Two ball bearings carry each rocker of a rover on a fixed shaft, and something has to keep their inner rings apart. That is your part; we need two a year.

From the inboard bearing's inner face as datum, the other bearing's face is at 41 mm. Both are 6005: bore 25, inner ring 32 mm across. The outer rings sit in a sleeve that is bored 42 mm between them and swings about 17 degrees each way; they are pressed in against its two shoulders, which are also 41 mm apart. The shaft is 24.98 mm.

A screw in the shaft's end clamps both rings and your part with about 10 kN. The order of assembly matters: bearings and spacer go into the sleeve first, on the bench, and the whole rocker is then slid onto the shaft blind. The space is sealed and dry.

Bearing the clamping force is easy here; the blind assembly shapes the part. A plain tube small enough to touch only the inner rings would drop about 5 mm in the 42 mm bore, and the shaft would run into its edge.

So the spacer has a collar, 41.5 mm across, that holds it within 0.25 mm of the centre until the shaft arrives. The bore is 25.2 with chamfered mouths, so the shaft finds its way. Once on the shaft, the spacer can shift only 0.11 mm, and the collar no longer touches the swinging sleeve.

At each end an 8 mm long nose, 31 mm across, meets the inner ring and keeps the collar away from the outer ring.

It is turned from 6061-T6, 41.035 mm long, both ends faced square. Inside the chamfers the end face is about 187 mm², so 10 kN gives 54 MPa, well within the alloy.

The extra 0.035 mm is there for the balls. A spacer of just 41 mm, the distance between the sleeve's shoulders, has nothing in hand, and 10 kN alone shortens it by about 0.013 mm. Once it is shorter than that distance, the screw draws the inner rings together while the shoulders hold the outer rings apart, and the balls take clamping force that would ruin them. The drawn length suits a sleeve of exactly 41 mm. So measure each sleeve first, and face its spacer 0.02 to 0.05 mm longer than the shoulders are apart.

The model, in build123d:

```python
"""Pivot spacer. Its collar keeps it in the middle of the sleeve until the shaft is in."""

from build123d import *

LEAD_IN = 0.8
BEARINGS = {6002: (15, 20.4, 32, 9), 6005: (25, 32, 47, 12)}  # ISO 15, sealed on both sides (2RS): bore, inner ring, outside, width
WIDTH_6005 = BEARINGS[6005][3]
SLEEVE_BORE = 42
PIVOT_BEARINGS = (5, 58)
SPACER_BORE = 25.2
SPACER_PLAY = 0.5
SPACER_OVER = 0.035  # longer than the sleeve's shoulders are apart; faced to each measured sleeve, 0.02 to 0.05 over


def section(corners):
    """Half section (radius, z) of a turned piece; a third number is a chamfer at that corner."""
    points = []
    for k, c in enumerate(corners):
        here = Vector(c[:2])
        points += [here + (Vector(n[:2]) - here).normalized() * c[2] for n in (corners[k - 1],
                corners[(k + 1) % len(corners)])] if len(c) == 3 else [here]
    return Plane.XZ * Face(Wire.make_polygon(points))


SPACER_Z = (PIVOT_BEARINGS[0] + WIDTH_6005, PIVOT_BEARINGS[1])

bore, nose, collar, length = SPACER_BORE / 2, 15.5, (SLEEVE_BORE - SPACER_PLAY) / 2, SPACER_Z[1] - SPACER_Z[0] + SPACER_OVER
with BuildPart() as part:
    revolve(section([(bore, 0, 0.5), (nose, 0, 0.3), (nose, 8), (collar, 8, LEAD_IN), (collar, length - 8, LEAD_IN), (nose, length - 8),
                     (nose, length, 0.3), (bore, length, 0.5)]), Axis.Z)

result = part.part
```
